The wrist hangs in the forearm's fork and carries the turning tool flange. It weighs on every axis behind it. From its pivot, x forward, y up, z to the near side:

- Fork: inner faces at z ±45, pin 50 mm.
- Tool axis: vertical, at x 330. The reducer seats at y -116, with a 140 mm body and eight M8 on a 176 mm circle. Its motor stands above it at y -85, with a 110 mm spigot and four M8 on a 145 mm circle.
- Levelling rod: on a 50 mm pin at x 424, y 265 that stands on a face at z -225. The rod's middle is at z -180, and it pulls with up to 4.5 kN.
- A harness 40 mm thick comes from above the pivot and must reach the motor under cover.
- In it come a 14 mm signal cable and two 12 mm air hoses for the tool, which the wrist holds: the cable's clip by an M5 from above at x 242, y -10, z -271, the hoses' clamp by an M6 from the near side at x 330, y -56, z 134.

Payload 160 kg on the tool axis. Dusty, hosed down at times. 150 a year.

The rod pulls 180 mm beside the pivot's plane, which twists the wrist with 4.5 x 0.18 = 0.8 kN m. An open bracket would be soft in twist, so boxes carry that load.

It is cast in A356 in a pack of sand cores: light, and hollow where the harness runs. An 80 mm eye takes a pair of taper roller bearings. From it a hollow arm leads into a bowl of 260 mm diameter round the motor; the harness drops in through an opening on top and comes out beside the motor.

On the far side a hollow tapering tower stands under the rod's pin. Below it a box of two cells carries the load to bowl and arm. Their walls are about 11 mm, with 8 mm fillets where box and tower meet the rest. The bowl's wall is 13 mm, and the arm's at least 15 mm.

The reducer and motor seats share one axis, 31 mm apart. Holes through box and bowl drain the wash water.

CAD program (FreeCAD, mm):

```python
"""Wrist."""

import math
import FreeCAD as App
import Part
from FreeCAD import Vector

UP = (0, 0, 1)
RIGHT = (1, 0, 0)
BACK, FRONT = (0, 1, 0), (0, -1, 0)


class Holes:
    """Equal holes with their mouths at `at`; `out` points out of the metal; sink is a counterbore (d, depth)."""

    def __init__(self, at, out, d, depth, kind="drilled", through=False, sink=None):
        self.at, self.out, self.d, self.depth = at, out, d, depth
        self.kind = kind  # or tapped
        self.through, self.sink = through, sink


class Seat:
    """Stepped bores, (d, depth, whether it is a fit) from the mouth inward."""

    def __init__(self, at, out, steps):
        self.at, self.out, self.steps = at, out, steps


class Facing:
    """A machined round face (size is d), under STOCK of metal."""

    def __init__(self, at, out, size):
        self.at, self.out, self.size = at, out, size


def polar(length, angle, origin=(0, 0)):
    return (origin[0] + length * math.cos(math.radians(angle)), origin[1] + length * math.sin(math.radians(angle)))


def ring(d, count, start=0, centre=(0, 0)):
    return [polar(d / 2, start + 360 * k / count, centre) for k in range(count)]


def at_z(z, spots):
    return [(x, y, z) for x, y in spots]


def at_y(y, spots):
    return [(x, y, z) for x, z in spots]


DRAFT = 2  # degrees, on the faces of castings that leave the sand with the pattern
STOCK = 4  # on cast faces that are machined
LEAD_IN = 1
PRESS = 0.04
PITCH = {3: 0.5, 4: 0.7, 5: 0.8, 6: 1, 8: 1.25, 10: 1.5, 12: 1.75, 16: 2, 20: 2.5}
CLEAR = {3: 3.4, 4: 4.5, 5: 5.5, 6: 6.6, 8: 9, 10: 11, 12: 13.5, 16: 17.5, 20: 22}
DRILL_POINT = 140  # the drill's angle
GREASE_PLUG = (8, 1, 8)  # DIN 906: thread, pitch, length
CLAMP_HOLE = 9  # d of the box's drains


def long_grease_port(at, out, depth):
    """A grease way through a thick wall: drilled through, and tapped at its mouth."""
    d, pitch, length = GREASE_PLUG
    return [Holes([at], out, d - pitch, depth, through=True), Holes([at], out, d, length + 4, "tapped")]


BELL_FRONT = polar(500, 32)
J4_AHEAD = 330
WRIST_MOTOR_SPIGOT, WRIST_MOTOR_CIRCLE = 110, 145  # 130 frame
J4_REDUCER_BODY, J4_REDUCER_CIRCLE, J4_REDUCER_BOLTS = 140, 176, 8
LEVER_FACE = 225  # all pins of the levelling links stand on this plane, on the far side
EYE_R, EYE_W = 67, 80
LINK_BEARING = (50, 90, 21.75)  # 30210
LINK_SEAL = (70, 90, 10)
SEAL_GAP = 2
PIN_SPIGOT = 25


def eye_seats(spots):
    """Both faces and bores of eyes.
    The bore between the bearings is finished from the first side, and locates the second."""
    deep, shoulder, out = LINK_SEAL[2] + SEAL_GAP + LINK_BEARING[2], LINK_BEARING[1] - 12, []
    for side in (1, -1):
        at = at_z(side * EYE_W / 2, spots)
        steps = [(LINK_BEARING[1] - PRESS, deep, True)]
        if side > 0:
            steps.append((shoulder, EYE_W - deep + 1, True))
        out += [Facing(at, (0, 0, side), LINK_BEARING[1] + 58), Seat(at, (0, 0, side), steps)]
    return out


def pin_seats(spots, z, side, spigot=PIN_SPIGOT, thread=26):
    """Face, bore and thread for link pins that stand on a lever."""
    out = (0, 0, side)
    return [Facing(at_z(z, spots), out, 150), Seat(at_z(z, spots), out, [(LINK_BEARING[0], spigot, True)]),
            Holes(at_z(z - side * spigot, spots), out, 12, thread, "tapped")]


def nipple_holes(spots, angles, r=EYE_R):
    """Two grease ways from the rim of each eye to the room between its bearings: for a nipple, and for a relief valve."""
    return [Holes(at_z(0, [polar(r, a, spot)]), (*polar(1, a), 0), 6, r - LINK_BEARING[1] / 2 + 7, "tapped", True)
            for spot, pair in zip(spots, angles) for a in pair]


WRIST_EYE_R = 65
BOWL = (130, 117, -10)  # outside, inside, rim
J4_MOTOR_LEVEL, WRIST_SOLE = -85, -116
WRIST_ARM_ROWS = [(0, -58, 52, 38, 10), (70, -82, 42, 39, 10), (135, -99, 27, 45, 10), (215, -110, -6, 66, 10), (260, -110, -16, 86, 10)]
WRIST_ROOM_ROWS = [(96, -40, 10, 19, 8), (135, -74, 8, 24, 8), (205, -80, -20, 40, 8), (235, -78, -24, 44, 8)]  # cored from the bowl
WRIST_FRAME = [(88, -58, 18), (230, -96, 18), (440, -94, 20), (*BELL_FRONT, 50), (230, 175, -70), (84, 40, 18)]
WRIST_WINDOW = [(112, 1, 10), (262, 9, 18), (262, 56, 20), (112, 20, 10)]
WRIST_FRAME_Z = (-255, -LEVER_FACE - 4)
WRIST_GROOVES, WRIST_GROOVE = [((100, 43), (244, 89)), ((302, 134), (356, 222))], (8, 5)  # beside the bead of the frame's upper edge: ends; width, depth
WRIST_BOX = [(112, -54, 14), (250, -82, 14), (428, -82, 14), (428, -44, 14), (112, -44, 14)]
WRIST_CELLS = [[(117, -49, 8), (251, -77, 8), (286, -77, 8), (286, -49, 8)], [(313, -77, 8), (423, -77, 8), (423, -49, 8), (313, -49, 8)]]  # open to the far side
WRIST_TOWER = [(-34, 290, 418, -112), (205, 364, 456, -232)]  # rows of y, x from and to, near face
WRIST_TOWER_POCKET = [(318, -20, 10), (397, -20, 10), (420, 130, 10), (364, 130, 10)]
WRIST_WALL, WRIST_ROOT, TOWER_CORNER = 11, 8, 30
WRIST_LEDGE = (238, -20, 52, 20, -283)  # under the window, for the signal cable's clip: x, y, width, thickness, end
BOWL_SEAM = (-106, 3)  # the step round the bowl's foot: y, depth
WRIST_INLET = (116, 66, 44)  # in the top of the arm, for the harness: x, length, width
WRIST_CLIP_HOLE = Holes([(WRIST_LEDGE[0] + 4, WRIST_LEDGE[1] + WRIST_LEDGE[3] / 2, WRIST_LEDGE[4] + 12)], BACK, 5, 13, "tapped")
HOSE_PAD = (J4_AHEAD, -56, BOWL[0] + 4)  # x, y, top
J4_SCREWS = ring(J4_REDUCER_CIRCLE, J4_REDUCER_BOLTS, 22.5)
WRIST_DRAINS = Holes(at_y(-30, [(x, z) for x in (140, 200, 260) for z in (-150, -205)]), BACK, CLAMP_HOLE, 68, through=True)  # through the box
BOWL_DRAIN = Holes(at_y(WRIST_SOLE, [polar(111, 12, (J4_AHEAD, 0))]), FRONT, 5, J4_MOTOR_LEVEL - WRIST_SOLE, through=True)
J4_ROOM = 100  # d of the room over the reducer's spur wheels
WRIST_VENT = long_grease_port((J4_AHEAD + BOWL[0], -98, 0), RIGHT, BOWL[0] - J4_ROOM / 2)  # grease goes in below the reducer, up through it, and out here
WRIST_FEATURES = [
    WRIST_DRAINS, BOWL_DRAIN,
    *eye_seats([(0, 0)]), *nipple_holes([(0, 0)], [(-130, 160)], WRIST_EYE_R), *pin_seats([BELL_FRONT], -LEVER_FACE, 1), WRIST_CLIP_HOLE,
    Holes([HOSE_PAD], UP, 6, HOSE_PAD[2] - BOWL[1], "tapped", True),
    Facing([(J4_AHEAD, WRIST_SOLE, 0)], FRONT, 236),
    Seat([(J4_AHEAD, WRIST_SOLE, 0)], FRONT, [(J4_REDUCER_BODY, 9, True)]),
    Facing([(J4_AHEAD, J4_MOTOR_LEVEL, 0)], BACK, 214),
    Seat([(J4_AHEAD, J4_MOTOR_LEVEL, 0)], BACK, [(WRIST_MOTOR_SPIGOT, 4, True)]),
    Holes(at_y(J4_MOTOR_LEVEL, ring(WRIST_MOTOR_CIRCLE, 4, 45, (J4_AHEAD, 0))), BACK, 8, 15, "tapped"),
    Holes(at_y(J4_MOTOR_LEVEL, [(J4_AHEAD + x, z) for x, z in J4_SCREWS]), BACK, CLEAR[8], J4_MOTOR_LEVEL - WRIST_SOLE, through=True, sink=(15, 9))]
PIN_R = LINK_BEARING[0] / 2


def belt(circles, z=0):
    """The outline that runs anticlockwise round circles (x, y, r); a negative r is a hollow."""
    ways = []
    for (x0, y0, r0), (x1, y1, r1) in zip(circles, circles[1:] + circles[:1]):
        ways.append(math.degrees(math.atan2(y1 - y0, x1 - x0) - math.acos((r0 - r1) / math.hypot(x1 - x0, y1 - y0))))
    edges = []
    for k, (x, y, r) in enumerate(circles):
        arrive, leave, (x1, y1, r1) = ways[k - 1], ways[k], circles[(k + 1) % len(circles)]
        turn = (leave - arrive) % 360 if r > 0 else -((arrive - leave) % 360)
        arc = [Vector(*polar(r, arrive + turn * t, (x, y)), z) for t in (0, 0.5, 1)]
        edges.append(Part.Arc(*arc).toShape())
        edges.append(Part.LineSegment(arc[2], Vector(*polar(r1, leave, (x1, y1)), z)).toShape())
    return Part.Wire(edges)


def oblong(w, h, r, centre=(0, 0), z=0):
    return belt([(centre[0] + i * (w / 2 - r), centre[1] + j * (h / 2 - r), r) for i, j in ((-1, -1), (1, -1), (1, 1), (-1, 1))], z)


def slab(circles, start, end, edge=0):
    """A disc, or the belt round circles, raised from z = start to z = end; it narrows by the draft, and its far edge is rounded."""
    shrink = abs(end - start) * math.tan(math.radians(DRAFT))
    if len(circles) == 1:
        x, y, r = circles[0]
        part = Part.makeCone(r, r - shrink, abs(end - start), Vector(x, y, start), Vector(0, 0, math.copysign(1, end - start)))
    else:
        part = Part.makeLoft([belt(circles, start), belt([(x, y, r - shrink) for x, y, r in circles], end)], True, True)
    if edge:
        part = part.makeFillet(edge, [e for e in part.Edges if all(abs(v.Z - end) < 1e-5 for v in e.Vertexes)])
    return part


def parted(circles, low, high, edge=0, parting=0):
    """An outline drafted both ways from the parting."""
    return slab(circles, parting, high, edge).fuse(slab(circles, parting, low, edge))


def turned(profile):
    """A solid of revolution about z from corners (r, z) or (r, z, chamfer)."""
    points = [Vector(r, 0, z) for r, z in chamfered(profile)]
    return Part.Face(Part.makePolygon(points + points[:1])).revolve(Vector(0, 0, 0), Vector(0, 0, 1), 360)


def chamfered(profile):
    points = []
    for k, (r, z, *size) in enumerate(profile):
        if not size:
            points.append((r, z))
            continue
        for other in (profile[k - 1], profile[(k + 1) % len(profile)]):
            far = math.hypot(other[0] - r, other[1] - z)
            points.append((r + (other[0] - r) * size[0] / far, z + (other[1] - z) * size[0] / far))
    return points


def frame(at, out):
    """A place whose z points along `out`, and whose x is the piece's x where that can be."""
    z = Vector(*out)
    x = Vector(*RIGHT) if abs(out[0]) < 1e-6 else Vector(-out[1], out[0], 0)
    return App.Placement(Vector(*at), App.Rotation(x, z.cross(x), z, "ZXY"))


def tap_drill(d):
    return round(d - PITCH[d] + 0.01, 1)


def cutter(feature):
    """The room that one hole, seat or facing takes, with its mouth on z = 0."""
    if isinstance(feature, Facing):
        return Part.makeCylinder(feature.size / 2, STOCK + 1)
    if isinstance(feature, Seat):
        profile, top = [(0, 0)], 0
        for d, depth, fit in feature.steps:
            profile += [(d / 2 + LEAD_IN, -top), (d / 2, -top - LEAD_IN)] if fit else [(d / 2, -top)]
            profile, top = profile + [(d / 2, -depth)], depth
        return turned(profile + [(0, -top)])
    r, depth = feature.d / 2, feature.depth
    if feature.sink:
        profile = [(feature.sink[0] / 2, 0), (feature.sink[0] / 2, -feature.sink[1]), (r, -feature.sink[1])]
    else:
        profile = [(r, 0)]
    if feature.through:
        return turned([(0, 0), *profile, (r, -depth - 1), (0, -depth - 1)])
    core, drilled, below = r, depth, []
    if feature.kind == "tapped":
        core, drilled = tap_drill(feature.d) / 2, depth + 3 * PITCH[feature.d]
        below = [(core, -depth), (core, -drilled)]
    return turned([(0, 0), *profile, (r, -depth), *below, (0, -drilled - core / math.tan(math.radians(DRILL_POINT / 2)))])


def machine(part, *features):
    """Cuts holes, seats and facings into a part."""
    for feature in features:
        tool = cutter(feature)
        part = part.cut([tool.transformed(frame(at, feature.out).toMatrix()) for at in feature.at])
    return part


def smooth(rows, step=40):
    """Rows at even steps, on curves that pass through the given ones without overshoot."""
    rates = [[(v - u) / (b[0] - a[0]) for u, v in zip(a, b)] for a, b in zip(rows, rows[1:])]
    slopes = [rates[0], *([2 * p * q / (p + q) if p * q > 0 else 0 for p, q in zip(a, b)] for a, b in zip(rates, rates[1:])), rates[-1]]
    count, out = max(round((rows[-1][0] - rows[0][0]) / step), 8), []
    for i in range(count + 1):
        x = rows[0][0] + i * (rows[-1][0] - rows[0][0]) / count
        k = min(sum(row[0] <= x for row in rows) - 1, len(rows) - 2)
        h = rows[k + 1][0] - rows[k][0]
        t = (x - rows[k][0]) / h
        out.append([(1 + 2 * t) * (1 - t) ** 2 * a + t * (1 - t) ** 2 * h * p + t * t * (3 - 2 * t) * b + t * t * (t - 1) * h * q
                    for a, b, p, q in zip(rows[k], rows[k + 1], slopes[k], slopes[k + 1])])
    return out


def box_section(x, y0, y1, half, r):
    """A rounded box across x, drafted both ways from z = 0."""
    lean = math.radians(DRAFT)
    inset = (half - r) * math.tan(lean) + r / math.cos(lean)
    edges = []
    for sz, sides in ((1, ((y1, 1), (y0, -1))), (-1, ((y0, -1), (y1, 1)))):
        first, second = [[Vector(x, y - sy * inset + sy * r * math.cos(a), sz * (half - r + r * math.sin(a))) for a in (lean, math.pi / 4, math.pi / 2)]
                         for y, sy in sides]
        edges += [Part.LineSegment(Vector(x, sides[0][0], 0), first[0]).toShape(), Part.Arc(*first).toShape(),
                  Part.LineSegment(first[2], second[2]).toShape(),
                  Part.Arc(*second[::-1]).toShape(), Part.LineSegment(second[0], Vector(x, sides[1][0], 0)).toShape()]
    return Part.Wire(edges)


def lofted(rows):
    """A link's body through its rows."""
    return Part.makeLoft([box_section(*row) for row in smooth(rows)], True, False, False, 8)


def cast_hole(d, low, high, parting=0):
    """A hole that the sand forms, drafted both ways from the parting."""
    return turned([(0, low), *[(d / 2 + abs(z - parting) * math.tan(math.radians(DRAFT)), z) for z in (low, parting, high)], (0, high)])


def cast_pin_seats(part, spots, z, side, spigot=PIN_SPIGOT):
    """Casts the seats of link pins hollow."""
    for x, y in spots:
        part = part.cut(slab([(x, y, PIN_R - STOCK)], z + side * (STOCK + 1), z - side * (spigot - 2), 3))
    return part


def add_eyes(part, spots, half=EYE_W / 2, r=EYE_R, rough=LINK_BEARING[1] - 20):
    """Adds cast eyes with their holes to a part."""
    for x, y in spots:
        part = part.fuse(parted([(x, y, r)], -half - STOCK, half + STOCK, 6))
        part = part.cut(cast_hole(rough, -half - 2 * STOCK, half + 2 * STOCK).translated(Vector(x, y, 0)))
    return part


def wrist_tower(inset=0):
    """The wedge under the front rod's pin, with rounded flanks; with an inset, the room inside it. It runs on through the frame."""
    back = WRIST_FRAME_Z[0] - 2 * TOWER_CORNER
    sections = []
    for y, x0, x1, z in WRIST_TOWER:
        place = frame(((x0 + x1) / 2, y, (z - inset + back) / 2), BACK)
        sections.append(oblong(x1 - x0 - 2 * inset, z - inset - back, TOWER_CORNER - inset).transformed(place.toMatrix()))
    return Part.makeLoft(sections, True, True)


def rooted(member, host):
    """Two members of a casting, with a fillet all round the root."""
    part = host.fuse(member)
    own = Part.makeCompound(host.Edges + member.Edges)
    root = []
    for e in part.Edges:
        middle = Part.Vertex(e.valueAt((e.FirstParameter + e.LastParameter) / 2))
        if own.distToShape(middle)[0] > 0.01:
            root.append(e)
    return part.makeFillet(WRIST_ROOT, root)


def wrist_casting():
    outside, inside, rim = BOWL
    upright = frame((J4_AHEAD, 0, 0), BACK).toMatrix()
    far, near = WRIST_FRAME_Z
    seam, foot = BOWL_SEAM[0], outside - BOWL_SEAM[1]
    arm = lofted(WRIST_ARM_ROWS)
    in_frame = Part.makeBox(800, 800, 300, Vector(-100, -300, near - 3))  # members end just inside the frame
    bowl = turned([(0, WRIST_SOLE - STOCK), (114, WRIST_SOLE - STOCK), (116, WRIST_SOLE + 2), (foot, WRIST_SOLE + 2, 2), (foot, seam),
                   (outside, seam), (outside, rim, 3), (0, rim)]).transformed(upright)
    box = Part.Face(belt(WRIST_BOX, -3)).extrude(Vector(0, 0, 2 * far))
    part = rooted(rooted(wrist_tower(), box).common(in_frame), slab(WRIST_FRAME, near, far, 6))
    for host in (bowl, arm):
        part = part.fuse(rooted(box.common(in_frame), host))
    for cell in WRIST_CELLS:
        part = part.cut(Part.Face(belt(cell)).extrude(Vector(0, 0, far - 1)).cut(arm).cut(bowl))
    pocket = Part.Face(belt(WRIST_TOWER_POCKET)).extrude(Vector(0, 0, far - 1))
    part = part.cut(pocket.common(wrist_tower(WRIST_WALL)).cut(bowl))
    part = part.cut(slab(WRIST_WINDOW, far - 1, near + 1))
    for ends in WRIST_GROOVES:
        part = part.cut(slab([(x, y, WRIST_GROOVE[0] / 2) for x, y in ends], near + 1, near - WRIST_GROOVE[1], 2))
    x, y, width, thickness, end = WRIST_LEDGE
    part = part.fuse(Part.Face(oblong(width, thickness, 4, (x, y), end)).extrude(Vector(0, 0, far - end + 1)))
    part = add_eyes(part, [(0, 0)], r=WRIST_EYE_R)
    part = part.fuse(slab([(*BELL_FRONT, EYE_R - 8)], -LEVER_FACE + STOCK, -LEVER_FACE - 62, 6))
    part = cast_pin_seats(part, [BELL_FRONT], -LEVER_FACE, 1)
    part = part.fuse(slab([(*HOSE_PAD[:2], 32)], inside - 5, HOSE_PAD[2], 2))
    room = turned([(0, WRIST_SOLE - 10), (J4_ROOM / 2, WRIST_SOLE - 10), (J4_ROOM / 2, J4_MOTOR_LEVEL + STOCK), (104, J4_MOTOR_LEVEL + STOCK),
                   (106, J4_MOTOR_LEVEL - 2), (inside, J4_MOTOR_LEVEL - 2, 5), (inside, 0), (0, 0)])
    part = part.cut(room.transformed(upright))
    part = part.cut(lofted(WRIST_ROOM_ROWS))
    x, length, width = WRIST_INLET
    inlet = Part.Face(oblong(length, width, 18)).extrude(Vector(0, 0, EYE_W))
    return part.cut(inlet.transformed(frame((x, -20, 0), BACK).toMatrix()))


wrist = machine(wrist_casting(), *WRIST_FEATURES, *WRIST_VENT)

result = wrist.removeSplitter()
Part.show(result)
```
